The last but one link of a robot swings in a fork and carries the tool's drive. From the wrist centre, the fork's faces stand 91 mm to one side and 81 mm to the other, and 83 mm is free behind. On the wide side a 142 mm reducer seats 44 mm out, with twelve M5 screws on 130 mm, over a cover 120 mm wide and 5 mm thick. On the other a 65 mm trunnion seats 70 mm out, with a 34 mm spigot and six M5 on 46 mm. In front a 110 mm plate and reducer seat at 144 mm, with twelve M4 on 100 mm. From there a motor 60 mm square reaches back 120 mm; its leads leave through the trunnion, and a 70 × 44 mm lid on two M4 screws, 56 mm apart, gives access behind. Two 6 mm gauge pins zero the axes: one comes through the fork on the 81 mm side, 60 mm ahead of the wrist centre, and the other goes into the link from the 91 mm side, 135 mm ahead. Torque peaks at 459 N m about the fork's axis and 217 N m about the tool's. 150 a year.

Two hollow drums cross at right angles, with openings on four sides. That is a sand casting in A356, parted through both axes, with one core that rests in all four openings.

The sides are faced at 88 and 78 mm, 3 mm short of the fork. The drum is 156 mm across round the large reducer, which leaves 7 mm of wall outside its seat, and narrows to 132 mm beyond it. The front barrel, 124 mm across, leaves 7 mm round the 110 mm seat. Behind, the drum's 78 mm radius clears the fork by 5 mm.

Twelve M5 screws of 8 kN on the 130 mm circle hold 12 × 8 × 0.15 × 65 = 940 N m by friction, against 459. Two of their threads open into the motor's room. A 38 × 30 mm window under the lid reaches the motor's leads.

The model, in CadQuery:

```python
"""Wrist body. The origin is the wrist centre; X runs to the tool and Y to the trunnion. Number 5 marks the drive about the fork's axis, and 6 that about the tool's."""

import math
import cadquery as cq

LEAD = 0.8  # lead-in of a milled seat
STOCK = 2.5  # on the machined faces of castings
PITCH = {3: 0.5, 4: 0.7, 5: 0.8, 6: 1, 8: 1.25, 10: 1.5, 12: 1.75, 20: 2.5}
DRILL_POINT = 140
WAYS = {"+X": (1, 0, 0), "-X": (-1, 0, 0), "+Y": (0, 1, 0), "-Y": (0, -1, 0), "+Z": (0, 0, 1), "-Z": (0, 0, -1)}


class Holes:
    """Holes that start on the face at level, which looks along way. kind: tap or ream."""

    def __init__(self, kind, size, way, level, spots, depth, through=True):
        self.kind, self.size, self.way, self.level = kind, size, way, level
        self.spots, self.depth, self.through = spots, depth, through


class Seat:
    """A round recess from mouth to floor, open along way. fit: finished to H7, with a lead-in."""

    def __init__(self, d, way, mouth, floor, fit=True):
        self.d, self.way, self.mouth, self.floor, self.fit = d, way, mouth, floor, fit


def ring(pcd, count, start=0.0):
    return [polar(pcd / 2, start + 360 * k / count) for k in range(count)]


def polar(r, angle):
    return r * math.cos(math.radians(angle)), r * math.sin(math.radians(angle))


WAVE = {40: (170, 30, 140, 53, 156, 122), 32: (142, 26, 116, 44, 130, 100), 25: (110, 22, 89, 34, 100, 77)}
WAVE_CASE_SPOTS = {size: ring(WAVE[size][4], 12, 15) for size in WAVE}
WAVE_CASE_SCREW = {40: 6, 32: 5, 25: 4}
WRIST_ZERO_PIN = 6
FORK_GAP = {-1: 91, 1: 81}
ZERO_5_R = 60
TRUNNION_ROOT = 70
TRUNNION_SPIGOT = 34
WRIST_R, WRIST_HALF, WRIST_BARREL_R, WRIST_FRONT, MOTOR_6_FACE = 66, {side: gap - 3 for side, gap in FORK_GAP.items()}, 62, 158, 144
WRIST_DRUM_R, WRIST_DRUM = 78, (-30, -17)  # round reducer 5; where it begins to narrow, and where it has run out
R5_SEAT = WAVE[32][3] - WRIST_HALF[-1]
WRIST_SEATS = [Seat(WAVE[32][0], "-Y", -WRIST_HALF[-1], R5_SEAT), Seat(68, "+Y", WRIST_HALF[1], TRUNNION_ROOT, fit=False), Seat(TRUNNION_SPIGOT, "+Y", TRUNNION_ROOT, 50),
               Seat(WAVE[25][0], "+X", WRIST_FRONT, MOTOR_6_FACE), Seat(120, "-Y", R5_SEAT, R5_SEAT + 5)]
WRIST_ZEROS = [Holes("ream", WRIST_ZERO_PIN, "+Y", WRIST_HALF[1], [(ZERO_5_R, 0)], 9, False), Holes("ream", WRIST_ZERO_PIN, "-Y", -WRIST_BARREL_R, [(135, 0)], 11, False)]
R5_CASE_TAPS = [Holes("tap", WAVE_CASE_SCREW[32], "-Y", R5_SEAT, [(u, v) for u, v in WAVE_CASE_SPOTS[32] if (u > 60) == through], 11, through) for through in (False, True)]  # two open into the room of motor 6
R6_CASE_TAPS = Holes("tap", 4, "+X", MOTOR_6_FACE, WAVE_CASE_SPOTS[25], 11, False)
TRUNNION_TAPS = Holes("tap", 5, "+Y", TRUNNION_ROOT, ring(46, 6), 16)
LID_FACE = -67
LID_OUTLINE = (-6, 64, -22, 22, 8)
LID_WINDOW = (10, 48, -15, 15, 8)
LID_SPOTS = [(1, 0), (57, 0)]
LID_TAPS = Holes("tap", 4, "-X", LID_FACE, LID_SPOTS, 9, False)


def oblong(u0, u1, v0, v1, r, grow=0.0):
    """A rounded rectangle."""
    return (
        cq.Sketch()
        .push([((u0 + u1) / 2, (v0 + v1) / 2)])
        .rect(u1 - u0 + 2 * grow, v1 - v0 + 2 * grow)
        .reset()
        .vertices()
        .fillet(r + grow)
    )


def face_at(way, level, at=(0, 0)):
    """The plane at level that looks along way; at gives its origin's other two coordinates, in the order X, Y, Z."""
    origin = {"X": (level, *at), "Y": (at[0], level, at[1]), "Z": (*at, level)}[way[1]]
    return cq.Plane(origin=origin, xDir=(0, 1, 0) if way[1] == "X" else (1, 0, 0), normal=WAYS[way])


def spindle(profile, axis="Z"):
    """Revolves a line of (radius, level) about axis, solid to the axis; a third number rounds that corner."""
    points = [(0, profile[0][1]), *(corner[:2] for corner in profile), (0, profile[-1][1])]
    section = cq.Sketch().polygon([*points, points[0]])
    for r, level, round_ in (corner for corner in profile if len(corner) == 3):
        section = section.reset().vertices(cq.selectors.NearestToPointSelector((r, level, 0))).fillet(round_)
    plane = {"X": "YX", "Y": "XY", "Z": "XZ"}[axis]
    return cq.Workplane(plane).placeSketch(section.reset()).revolve(360, (0, 0, 0), (0, 1, 0))


def bore(body, *seats):
    for seat in seats:
        r, out = seat.d / 2, math.copysign(LEAD, seat.mouth - seat.floor)
        mouth = [(r + LEAD, seat.mouth), (r, seat.mouth - out)] if seat.fit else [(r, seat.mouth)]
        body = body.cut(spindle([*mouth, (r, seat.floor)], seat.way[1]))
    return body


def drill_sizes(holes):
    """The drill's diameter and how deep its full diameter goes."""
    if holes.kind == "tap":
        pitch = PITCH[holes.size]
        return round(holes.size - pitch + 0.01, 1), holes.depth + (0 if holes.through else 2 * pitch)
    return round(holes.size - 0.2, 1), holes.depth + (0 if holes.through else 1)


def drill(body, *patterns):
    for holes in patterns:
        d, deep = drill_sizes(holes)
        r = holes.size / 2
        line = [(0, 0), (r, 0), (r, -holes.depth)]
        if holes.through:
            line.append((0, -holes.depth))
        else:
            line += [(d / 2, -holes.depth), (d / 2, -deep), (0, -deep - d / 2 / math.tan(math.radians(DRILL_POINT / 2)))]
        tool = cq.Workplane("XZ").polyline(line).close().revolve(360, (0, 0, 0), (0, 1, 0)).val()
        tools = [tool.moved(cq.Location(face_at(holes.way, holes.level, spot))) for spot in holes.spots]
        body = body.cut(cq.Compound.makeCompound(tools))
    return body


def wrist_outside():
    drum = spindle([(WRIST_DRUM_R, -WRIST_HALF[-1] - STOCK), (WRIST_DRUM_R, WRIST_DRUM[0], 10), (WRIST_R, WRIST_DRUM[1], 10), (WRIST_R, WRIST_HALF[1] + STOCK)], "Y")
    barrel = spindle([(WRIST_BARREL_R - 2, 0), (WRIST_BARREL_R, WRIST_FRONT + STOCK)], "X")
    # the seam of drum and barrel is all that is neither straight nor round
    body = drum.union(barrel).edges("not (%LINE or %CIRCLE)").fillet(12)

    height = -50 - (LID_FACE - STOCK)
    lid_pad = (
        cq.Workplane("YZ", origin=(LID_FACE - STOCK, 0, 0))
        .placeSketch(
            oblong(*LID_OUTLINE, grow=2 - height * math.tan(math.radians(3))),
            oblong(*LID_OUTLINE, grow=2).moved(cq.Location(cq.Vector(0, 0, height))),
        )
        .loft(ruled=True)
    )
    return body.union(lid_pad)


def wrist_core():
    """The rooms of motor 6 and of both reducers."""
    side, nose, ledge = WAVE[32][0] / 2 - STOCK, WAVE[25][0] / 2 - STOCK, TRUNNION_ROOT - TRUNNION_TAPS.depth
    core = spindle([(side, -WRIST_HALF[-1] - STOCK - 1), (side, R5_SEAT - STOCK, 3), (55, R5_SEAT - STOCK), (55, ledge, 4), (12, ledge), (12, WRIST_HALF[1] + STOCK + 1)], "Y")
    motor = spindle([(34, 76), (54, 84, 6), (54, MOTOR_6_FACE - 28, 6), (43, MOTOR_6_FACE - 18), (43, MOTOR_6_FACE + STOCK), (nose, MOTOR_6_FACE + STOCK, 3), (nose, WRIST_FRONT + STOCK + 1)], "X")
    passage = cq.Workplane("YZ", origin=(10, 0, 0)).placeSketch(oblong(-33, 34, -34, 34, 8)).extrude(80)
    window_start = LID_FACE - STOCK - 1
    window = cq.Workplane("YZ", origin=(window_start, 0, 0)).placeSketch(oblong(*LID_WINDOW)).extrude(-40 - window_start)
    return core.union(motor).union(passage).union(window)


wrist = wrist_outside().cut(wrist_core())

# Mill the stock off both sides, the front and the lid's face
wrist = wrist.intersect(
    cq.Workplane("XY")
    .box(WRIST_FRONT + 100, WRIST_HALF[-1] + WRIST_HALF[1], 200, centered=(False, False, True))
    .translate((-100, -WRIST_HALF[-1], 0))
)
wrist = wrist.cut(
    cq.Workplane("YZ", origin=(LID_FACE - 2 * STOCK, 0, 0))
    .placeSketch(oblong(*LID_OUTLINE, grow=3))
    .extrude(2 * STOCK)
)

wrist = bore(wrist, *WRIST_SEATS)
wrist = drill(wrist, *R5_CASE_TAPS, R6_CASE_TAPS, TRUNNION_TAPS, LID_TAPS, *WRIST_ZEROS)

result = wrist
```
